A drone's nose wheel trails on a sprung fork. You are designing one cheek of it; two are used, 66 mm apart.

Take the fork's pivot as datum, with the leg upright. The spring's pin is 84 mm behind it and 23 mm below. The wheel's axle is 131 behind and 113 below. All three pins are tapped at their ends and held by M5 screws through the cheek. A flat cross web, 4 mm thick and 58 mm long, ties the cheeks together. It starts 16 mm from the pivot along the line to the axle, and its front face lies 11 mm ahead of that line.

A hard landing brings 350 N on the wheel, and the spring then pushes back with about 510 N. The fork swings through 20 degrees. Mud, wet grass and salt get everywhere. Yearly need: 24.

Three pins make a triangle, and the cheek is simply that triangle, grown by 11 mm on every side. The front edge then runs straight, level with the web's front face, and gives a 58 mm seam for welding.

I laser-cut it from 4 mm aluminium 6061, which welds well and stays light on the nose. The spring's 510 N is shared by two cheeks: 255 N on a 5 mm screw in 4 mm plate is 13 MPa. In its own plane the plate is very stiff, so it is left solid. The thickness is there for side loads and welding.

The holes are 5.2 mm, close round the M5 screws, so that the pins stay parallel. The corners are round, and mud finds no pocket in a flat plate. White paint follows once both cheeks are welded to the web, so the seams are covered too.

The part in OpenSCAD (millimetres):

```openscad
// Fork side. x points forward and z up along the leg; the fork's pivot is at x 16, z -208, not at the origin.

$fn = 96;
eps = 0.01;

CLEAR_5 = 5.5;  // clearance hole for M5 screws
MAIN_TYRE = [203, 72];
NOSE_TYRE = [165, 58];
AXLE_Z = -256;
PITCH = 3;
STRUT_AT = [593, 28];
RAKE = 5;
PIVOT = [16, -208];
STRUT_PIN = [-68, -231];
NOSE_AXLE_X = -115;
FORK_SHEET = 4;
FORK_R = 11;

// A point in x and z, tilted nose down by a.
function tilt(p, a) = [p[0] * cos(a) - p[1] * sin(a), p[0] * sin(a) + p[1] * cos(a)];

// From the leg's frame to its stance on the ground, and from the strut's frame to the leg's.
function stance(p) = [0, MAIN_TYRE[0] / 2] + tilt(p - [0, AXLE_Z], PITCH);
function strut(p) = STRUT_AT + tilt(p, RAKE);

// The nose tyre touches the ground.
NOSE_AXLE = [
    NOSE_AXLE_X,
    (NOSE_TYRE[0] / 2 - stance(strut([NOSE_AXLE_X, 0]))[1]) / cos(PITCH + RAKE)
];

pins = [PIVOT, STRUT_PIN, NOSE_AXLE];

// Round holes through the sheet.
module holes(points, d) {
    for (p = points)
        translate(p)
            cylinder(d = d, h = FORK_SHEET + 2 * eps, center = true);
}

module side() {
    rotate([90, 0, 0])
        difference() {
            linear_extrude(height = FORK_SHEET, center = true)
                offset(r = FORK_R)
                    polygon(pins);
            holes(pins, CLEAR_5 - 0.3);
        }
}

side();
```
